Background: a pool vacuum head is pushed by a long pole, which slips over this part. The part swings in a fork on the head. Distances are from the pivot's axis.

- Pole: 29 mm bore, 32 mm outside, with cross holes 50 mm from its end. The fork's legs reach 14 mm from the pivot, and the pole's end must stay clear of them.
- Lock: a bought double snap button, 8 mm, for a 28 mm tube with a 25 mm bore. Its spring runs 42 mm back toward the pivot.
- Pivot: two plastic bushes enter from the sides with 10.08 mm spigots, held by a light press.
- Fork: 31.2 mm between its legs; its floor is 22.5 mm below the pivot, and the part must swing past it.
- Push: 250 N along the pole.
- Chlorinated water; 3,000 a year.

A plain tube does all of this. I saw 110 mm from 28 x 1.5 mm tube in 316, which slides in the pole with 0.5 mm to spare on each side, and cross-drill it in a jig. No bending or welding is needed.

The buttons' holes, 8.3 mm, are 70 mm from the pivot. That puts the pole's end at 20 mm, 6 mm clear of the fork's legs, and leaves the button's spring well short of the pivot bushes. Another 30 mm of tube beyond the buttons guides the pole.

Below the pivot the tube runs on for 10 mm, to hold metal round the bush holes. Its corner then swings at √(10² + 14²) = 17 mm, inside the fork's 22.5 mm.

The bush holes are 10 mm, for the light press. They are drilled 9.8 mm and reamed to 10 H9 in the same jig, because a drill alone can cut 0.1 mm over size and lose the 0.08 mm of press. They leave 95 mm² of section, so 250 N gives under 3 MPa. The 1.5 mm wall is there for knocks and for the buttons. Tumbling takes off the burrs before passivating.

CAD program (CadQuery, mm):

```python
"""Pole stub. z = 0 is the pivot; the pole slides over the free end and catches on the two buttons."""

import cadquery as cq

STUB_D = 28
STUB_WALL = 1.5
STUB_L = 110
STUB_FOOT = 10
SADDLE_HOLE = 10
BUTTON_HOLE = 8.3
BUTTON_Z = 70


def stub_holes():
    return (0, SADDLE_HOLE), (BUTTON_Z, BUTTON_HOLE)


def ring(bore, outside, thick):
    return cq.Workplane("XY").circle(outside / 2).circle(bore / 2).extrude(thick)


part = ring(STUB_D - 2 * STUB_WALL, STUB_D, STUB_L).translate((0, 0, -STUB_FOOT))
for z, d in stub_holes():
    part = part.cut(
        cq.Workplane("YZ").center(0, z).circle(d / 2).extrude(STUB_D, both=True)
    )

result = part
```
